Sprung wheel arms on a tracked robot each swing on one pin, and the outer end of that pin also holds up the track's guard plate. Six per robot, 720 a year.

Distances are from the middle plane between two frame plates.
- Frame plates: inner faces at ±24 mm, 4 mm thick, holes 12.2 mm.
- The arm's hub runs on two dry PTFE-lined bushes, 16 mm bore, 16 mm long, centred at ±14.8 mm. With flanges they fill 47.6 mm.
- Guard plate: inner face at +54.5 mm, held by an M5 screw from outside.
- Load: up to 4.5 kN across the pin in a jolt, while the arm swings a few degrees.
- Mud and water; no greasing.
- The pin must not work loose or pinch the arm.

Dry bushes need a smooth journal that does not rust, and plating would wear through. The pin is therefore turned from stainless 303, which machines easily, and passivated.

The journal is 15.95 mm across and 48 mm long, so its shoulders hold the plates apart and leave the bushes 0.4 mm of end play. At 4.5 kN it bends with 2,250 × 10.95 / 373 = 66 MPa at the bush's middle, counting the threaded hole inside.

At the inner end, a 12 mm spigot reaches only 3.5 mm into the 4 mm plate. An M8 screw with a washer then clamps the plate against the shoulder, not the pin's end. At the other end the 12 mm diameter runs on through the plate to 54.5 mm, where an M5 thread takes the guard. One piece thus does the work of a pin and a stand-off.

The part in OpenSCAD (millimetres):

```openscad
// Pivot pin. An arm turns on it, and its long end carries the guard plate.

$fn = 96;
eps = 0.01;

PITCHES = [[3, 0.5], [4, 0.7], [5, 0.8], [6, 1], [8, 1.25], [10, 1.5]];
FRAME_OFFSET = 24;  // inner face of the frame plates
SPIGOT = 3.5;  // how far the pin's inner end reaches into its plate
PIVOT_D = 16;
PIVOT_SPIGOT_D = 12;
SKIRT = 2.5;
SKIRT_FACE = 57;

// A turned piece along z: one diameter between each two ends, its outer corners chamfered.
module stepped(ends, diameters, edge = 0.5) {
    last = len(diameters) - 1;
    points = [
        for (k = [0:last])
            let (
                r = diameters[k] / 2,
                below = k == 0 ? 0 : diameters[k - 1] / 2,
                above = k == last ? 0 : diameters[k + 1] / 2
            )
            each concat(
                r - below > edge ? [[r - edge, ends[k]], [r, ends[k] + edge]] : [[r, ends[k]]],
                r - above > edge ? [[r, ends[k + 1] - edge], [r - edge, ends[k + 1]]] : [[r, ends[k + 1]]]
            )
    ];
    rotate_extrude()
        polygon(concat([[0, ends[0]]], points, [[0, ends[last + 1]]]));
}

// Tap drill and drilled depth under a blind thread.
function tap_drill(size) = round(10 * (size - lookup(size, PITCHES) + 0.04)) / 10;
function drilled_depth(size, depth) = depth + 3 * lookup(size, PITCHES);

// A blind thread, going down from the origin, with the drilled end beyond.
module tapped(size, depth) {
    drilled = drilled_depth(size, depth);
    translate([0, 0, -depth])
        cylinder(d = size, h = depth + eps);
    translate([0, 0, -drilled])
        cylinder(d = tap_drill(size), h = drilled + eps);
}

PIN_THREAD = 18;
SKIRT_THREAD = 12;

difference() {
    stepped(
        [-FRAME_OFFSET - SPIGOT, -FRAME_OFFSET, FRAME_OFFSET, SKIRT_FACE - SKIRT],
        [PIVOT_SPIGOT_D, PIVOT_D - 0.05, PIVOT_SPIGOT_D]
    );
    translate([0, 0, -FRAME_OFFSET - SPIGOT])
        rotate([180, 0, 0])
            tapped(8, PIN_THREAD);
    translate([0, 0, SKIRT_FACE - SKIRT])
        tapped(5, SKIRT_THREAD);
}
```
